We need the member that ties the front leg to the rear leg at each side of a machine stand, once near the floor and once at the top. That makes four a machine, 480 a year.

The legs are mild steel, 60 mm square, and their facing sides are 717 mm apart. The outer face must be flush with the legs. At the bottom, a 2 mm floor sheet lies 30 mm on to the top face and is welded there; it brings up to 400 N.

Sheet-metal cabinet posts are screwed on from outside with M6 screws after the stand is coated. Measured from the front leg's rear face, the screws are at 50.5 and 630.5 mm, at half height. The posts' backs lie 1.5 mm outside the legs' faces. One part should serve left and right.

The legs settle the section: 60 x 60 box tube meets them flush and gives the floor sheet a flat ledge. I take 4 mm wall in S235, which welds readily to the legs. If the whole 400 N stood at mid-length, the moment would be 400 x 717 / 4 = 72 N m, under 5 MPa in this tube. Stiffness for welding and rolling matters more than strength.

It is sawn square to 717 mm, with no end preparation.

The posts go on when both ends are already welded shut, so nothing can be held from inside. Four millimetres of wall is also little thread for M6. So the outer wall gets two 9 mm holes for blind rivet nuts, whose 1.5 mm heads fill the gap to the posts.

The holes are not symmetrical along the length, but they lie at half height. Turned upside down, the same rail fits the other side.

The part in build123d (millimetres):

```python
"""Side rail. Its origin is at mid-length; x runs from the front leg to the rear leg, and the outer face looks toward -y."""

from build123d import *

HEAVY = 2
RIVET_HOLE = 9
RIVET_HEAD = 1.5
DEPTH = 920
DOOR_RECESS = 56
PANEL_RECESS = 20
JAMB_Y = DOOR_RECESS - DEPTH / 2
PANEL_Y = DEPTH / 2 - PANEL_RECESS
POST_SCREW = 170
TUBE, TUBE_WALL, TUBE_RADIUS = 60, 4, 8
STAND_FRONT = JAMB_Y + HEAVY + RIVET_HEAD
STAND_REAR = PANEL_Y - HEAVY - RIVET_HEAD
STAND_Y, STAND_DEPTH = (STAND_FRONT + STAND_REAR) / 2, STAND_REAR - STAND_FRONT
SIDE_LENGTH = STAND_DEPTH - 2 * TUBE
FRONT = (0, -1, 0)
UNDER = (Align.CENTER, Align.CENTER, Align.MAX)
BOTH = (-1, 1)


def facing(point, way):
    return Plane(origin=point, z_dir=way).location


def holes(points, way, d, depth):
    """Holes into the face that looks along way."""
    with Locations(*[facing(p, way) for p in points]):
        Cylinder(d / 2, depth, align=UNDER, mode=Mode.SUBTRACT)


def box_tube(size, wall, radius, length, plane=Plane.XY):
    with BuildSketch(plane) as section:
        RectangleRounded(*size, radius)
        RectangleRounded(size[0] - 2 * wall, size[1] - 2 * wall, radius - wall, mode=Mode.SUBTRACT)
    extrude(section.sketch, length)


def stand_rail(length):
    box_tube((TUBE, TUBE), TUBE_WALL, TUBE_RADIUS, length, Plane.YZ.offset(-length / 2))


with BuildPart() as rail:
    stand_rail(SIDE_LENGTH)
    holes([(s * (DEPTH / 2 - POST_SCREW) - STAND_Y, -TUBE / 2, 0) for s in BOTH], FRONT, RIVET_HOLE, TUBE_WALL)

result = rail.part
```
